- Lower part of a drone's removable battery. Beginners handle it, so the finished case must be closed for good.
- Datum: x from the pack's middle, y forward from the aircraft's centre, z up from the table.
- Cell: 26 x 52 x 7 mm on 0.5 mm tape, y -51.3 to 0.7. Its protection strip reaches y 4, no lower than 1.7 mm above the cell's underside. The pouch swells with age.
- Charge board: 26.4 x 14 x 0.8 mm with corners of 1.5 mm radius, centred at y 12, underside at z 2.5, with a lamp facing down at x -6, y 16.6.
- On the board: a power socket 9 wide and 4.5 high opening at the front, y 20.2, and a USB-C socket 8.9 x 3.2 mm opening at the right, y 12.
- Lid: underside at z 9.55, outline 29 mm wide, y -57.9 to 20.2. Two tongues reach down from it to the sockets, and four posts end 0.1 mm above the charge board and keep it in place.
- The pack must clear the table and survive 1 m falls.
- 100,000 a year.

Closed for good means no screws or clips, so tub and lid are both ABS and are welded ultrasonically along the rim. The tub is injection moulded with 0.95 mm walls and a degree of draft.

A flat rim would give the weld no ridge to melt. The rim therefore lies at z 9.44, 0.11 mm below the welded lid, and carries a 90 degree ridge along its middle, broken at the notches: 0.3 mm high, 0.66 mm wide at the foot and 0.06 mm at the crest. The ridge's section of 0.108 mm² spreads over the 0.95 mm rim as a film of 0.11 mm, which brings the lid's underside to z 9.55.

The tub's underside is at z 0.4. On the tape, the cell's top comes to z 8.85, which leaves 0.7 mm below the lid for swelling.

Four ledges hold the charge board 1.15 mm above the floor. A low rib separates it from the cell and stops at the board's top face, so the protection strip and the leads pass over it. Notches for the two sockets run up to the rim; the mould therefore opens straight, and the board drops in with its sockets already soldered. A 2.2 mm hole shows the charge lamp. The tail's underside slopes, and the lower edges are rounded except at the front.

The part in CadQuery (millimetres):

```python
"""Battery tub."""

import math
import cadquery as cq

WALL = 0.95
DRAFT = 1
TAIL_Y = -58.4
TAIL_CORNER = ((15.7, -53), (9, -57.4))
PACK_X, PACK_FRONT, PACK_LOW, PACK_CHIN, PACK_INSET = 14.5, 20.2, 0.4, 6.5, 0.5
PACK_CORNER = 1.5
LID_LOW = 9.55
DIRECTOR_H, MELT = 0.3, 0.11  # ridge on the rim, and the film into which the weld spreads it
CHARGE_W = 26.4
CHARGE_L = 14
CHARGE_Y = 12
CHARGE_Z = 2.5
CHARGE_LAMP = (-6, 16.6)
USB_W = 8.9
POWER_W = 9
THIN_T = 0.8


def lean(height, angle=DRAFT):
    return height * math.tan(math.radians(angle))


def rib(at, width, length, z0, z1, angle=0.5):
    """A drafted block, width x length at z0 and narrowing toward z1."""
    return cq.Workplane("XY", origin=(*at, z0)).rect(width, length).extrude(z1 - z0, taper=angle)


def notch(at, width, length, z0, z1):
    """A drafted cutter, width x length at z0 and widening toward z1."""
    grow = 2 * lean(z1 - z0)
    return (
        cq.Workplane("XY", origin=(*at, z0))
        .rect(width, length)
        .workplane(offset=z1 - z0)
        .rect(width + grow, length + grow)
        .loft()
    )


PACK_FLOOR = PACK_LOW + WALL
CHARGE_TOP = CHARGE_Z + THIN_T
BOARD_POSTS = [(side * (CHARGE_W / 2 - 1.8), CHARGE_Y + end * (CHARGE_L / 2 - 1.2)) for side in (-1, 1) for end in (-1, 1)]


def pack_plan(z, wall=0):
    """The pack's outline seen from above, or that of the room one wall inside it, at height z."""
    (_, y0), (x1, y1) = TAIL_CORNER
    tail_x, tail_y = x1 - 0.2, y1 + PACK_INSET
    plan = (
        cq.Workplane("XY", origin=(0, 0, z))
        .moveTo(tail_x, tail_y)
        .lineTo(PACK_X, y0 - 0.2)
        .lineTo(PACK_X, PACK_FRONT - PACK_CORNER)
        .lineTo(PACK_X - PACK_CORNER, PACK_FRONT)
        .lineTo(-PACK_X + PACK_CORNER, PACK_FRONT)
        .lineTo(-PACK_X, PACK_FRONT - PACK_CORNER)
        .lineTo(-PACK_X, y0 - 0.2)
        .lineTo(-tail_x, tail_y)
        .threePointArc((0, TAIL_Y + PACK_INSET), (tail_x, tail_y))
        .close()
    )
    return plan.offset2D(-wall, "intersection") if wall else plan


def pack_loft(z0, wall0, z1, wall1):
    """A block between two of the pack's outlines."""
    return cq.Workplane(obj=cq.Solid.makeLoft([pack_plan(z0, wall0).val(), pack_plan(z1, wall1).val()]))


def pack_body(wall=0):
    low = PACK_LOW + wall
    slope = cq.Plane(origin=(0, TAIL_Y + PACK_INSET + PACK_CHIN, PACK_LOW), xDir=(1, 0, 0), normal=(0, 1, 1.1))
    below = cq.Workplane(slope).workplane(offset=wall).rect(100, 100).extrude(-50)
    return (
        pack_loft(LID_LOW, wall, low, wall + lean(LID_LOW - low))
        .cut(below)  # the tail's underside slopes
        .edges()
        .filter(lambda edge: edge.BoundingBox().zmax < LID_LOW - 1 and edge.Center().y < PACK_FRONT - 2)
        .fillet(1.8 - wall)
    )


def pack_notches(grow=0):
    """Notches for the power socket in front and the USB-C socket at the right; the lid's tongues close them from above."""
    z0, z1 = CHARGE_TOP - 0.1 - grow, LID_LOW + 0.1
    return [
        notch((0, PACK_FRONT - 0.5), POWER_W + 0.3 + 2 * grow, 3, z0, z1),
        notch((PACK_X - 0.5, CHARGE_Y), 3, USB_W + 0.3 + 2 * grow, z0, z1),
    ]


def energy_director():
    """The 90 degree ridge along the middle of the rim, which the weld melts flat."""
    foot = WALL / 2 - DIRECTOR_H - 0.03
    z = LID_LOW - MELT
    ridge = pack_plan(z, foot).extrude(DIRECTOR_H, taper=45)
    ridge = ridge.cut(pack_loft(z, WALL - foot, z + DIRECTOR_H, WALL - foot - DIRECTOR_H))
    for cutter in pack_notches(0.2):
        ridge = ridge.cut(cutter.translate((0, 0, 1)))
    return ridge


def make_battery_tub():
    tub = pack_body().cut(pack_body(WALL))
    for x, y in BOARD_POSTS:  # ledges under the charge board
        tub = tub.union(rib((x + math.copysign(0.8, x), y), 3.2, 1, PACK_FLOOR - 0.1, CHARGE_Z, DRAFT))
    tub = tub.union(rib((0, CHARGE_Y - CHARGE_L / 2 - 0.6), 2 * PACK_X - 2, 1, PACK_FLOOR - 0.1, CHARGE_TOP, DRAFT))  # rib between cell and board
    for cutter in pack_notches():
        tub = tub.cut(cutter)
    window = cq.Solid.makeCone(1.1, 1.1 - lean(WALL), WALL, cq.Vector(*CHARGE_LAMP, PACK_LOW), cq.Vector(0, 0, 1))
    tub = tub.cut(cq.Workplane(obj=window))  # window of the charge lamp
    tub = tub.cut(cq.Workplane("XY", origin=(0, 0, LID_LOW - MELT)).rect(100, 200).extrude(5))  # the rim, lower by the weld's film
    return tub.union(energy_director())


result = make_battery_tub()
```
